Inside the lid of a medical transport box, this pad keeps samples from knocking against the wood and slows the change of temperature. The lid closes over a 6 mm thick rim and stays 3 mm above it. The rim's opening is a cross made of two 190 x 104 mm rectangles at right angles, with 12 mm corner radii.

Two turning catches, 13 mm in diameter below the lid, pass down through it on the centreline, 80 mm either side of the middle. They reach 13 mm below the lid's underside, and their tongues turn under the rim to hold the lid shut. The lid is lifted straight off by hand, many times a day. Twenty-five boxes are built each year.

Soft foam does both jobs, so this is a flat piece, cut from sheet and glued under the lid.

It follows the opening's cross shape, made of two 188 x 102 mm rectangles. That leaves 1 mm all round, so the lid lifts without dragging on the rim. A plain rectangle would either foul the rim's corners or leave two arms of the opening bare.

At 5 mm thick it fills the 3 mm gap under the lid and enters the opening by 2 mm. Cargo that rises in the clear part of the opening then meets foam before the lid, and the pad takes little height from the box. The pad does not guard against the rim, whose bare underside is 4 mm lower than the foam, nor against the catches, which reach 8 mm below it. A pad thick enough to cover them would block the catches' tongues, so a loose sheet of the same foam, cut to the inside of the box, must be laid over the samples. It bends to pass through the opening, and it comes between the samples and the rim or catches wherever they rise. The box may be filled only so far that the sheet lies more than 13 mm below the lid's underside, where the tongues turn clear of it. The catches must turn freely, so their holes are 15 mm, with 1 mm of clearance round each. Outside each hole 6.5 mm of foam remains, enough to keep the end of the arm in one piece when it is handled.

The part in CadQuery (millimetres):

```python
"""Lid liner."""

import cadquery as cq

RIM_OPENING = (190, 104)
RIM_CORNER = 12
LID_PLAY = 1
LINER_T = 5
CATCH_X = 80
CATCH_HUB = 13


def box_opening(height, play=0):
    length, width = RIM_OPENING[0] - play, RIM_OPENING[1] - play
    return (
        cq.Workplane("XY")
        .rect(length, width)
        .extrude(height)
        .union(cq.Workplane("XY").rect(width, length).extrude(height))
        .edges("|Z")
        .fillet(RIM_CORNER)
    )


liner = (
    box_opening(LINER_T, 2 * LID_PLAY)
    .faces(">Z")
    .workplane(origin=(0, 0, LINER_T))
    .pushPoints([(-CATCH_X, 0), (CATCH_X, 0)])
    .hole(CATCH_HUB + 2 * LID_PLAY)
)

result = liner
```
